- Stops a 6 kg battery from shifting sideways on a robot's base plate, and guides it as it slides in from the rear. Other parts hold it down and endwise.
- Datum: the battery's side face and front face.
- The battery's underside is 2 mm above the plate.
- Two M4 tapped holes in the plate, 13.2 mm out from the side face, 12 and 34 mm behind the front face.
- Free space: a wheel housing stands 43 mm out from the side; a contactor begins 43 mm behind the front face.
- Load: 60 N, the battery's whole weight if the robot lies on its side.
- Dry and dusty. One each side, 40 a year.

An angle with one bend does this. Its upright stands 0.2 mm off the battery, close enough to guide it and loose enough to let it slide. It is 20 mm high, so it overlaps the case by 18 mm.

In 1.5 mm DC01, 36 mm wide, the section modulus is 13.5 mm³. With all 60 N at the top edge the bend sees 60 × 20 / 13.5 = 89 MPa, below the yield of mild sheet.

The foot runs 22 mm outward, away from the battery, so the two screws are reached from above. Its 4.5 mm holes give the M4 screws some play for setting the gap. The 36 mm width also ends 2 mm before the contactor. It is laser cut, bent once and painted.

The part in CadQuery (millimetres):

```python
"""Battery stop. z = 0 is the plate, y = 0 the upright's face, 0.2 off the battery's side; the battery lies toward +y. x = 0 is 23 behind the battery's front face."""

import cadquery as cq

SIDES = (1, -1)
CLEAR = {2.5: 2.9, 3: 3.4, 4: 4.5, 5: 5.5, 6: 6.6, 8: 9}  # clearance holes, ISO 273
STRAP_T = 1.5

BATTERY_STOP_HOLES = [(s * 11, -13) for s in SIDES]

# The inside radius of the bend is STRAP_T.
stop = (
    cq.Workplane("YZ", origin=(-18, 0, 0))
    .moveTo(-22, 0)
    .lineTo(-2 * STRAP_T, 0)
    .tangentArcPoint((0, 2 * STRAP_T), relative=False)
    .lineTo(0, 20)
    .lineTo(-STRAP_T, 20)
    .lineTo(-STRAP_T, 2 * STRAP_T)
    .tangentArcPoint((-2 * STRAP_T, STRAP_T), relative=False)
    .lineTo(-22, STRAP_T)
    .close()
    .extrude(36)
    .copyWorkplane(cq.Workplane("XY", origin=(0, 0, STRAP_T)))
    .pushPoints(BATTERY_STOP_HOLES)
    .hole(CLEAR[4], STRAP_T)
)

result = stop
```
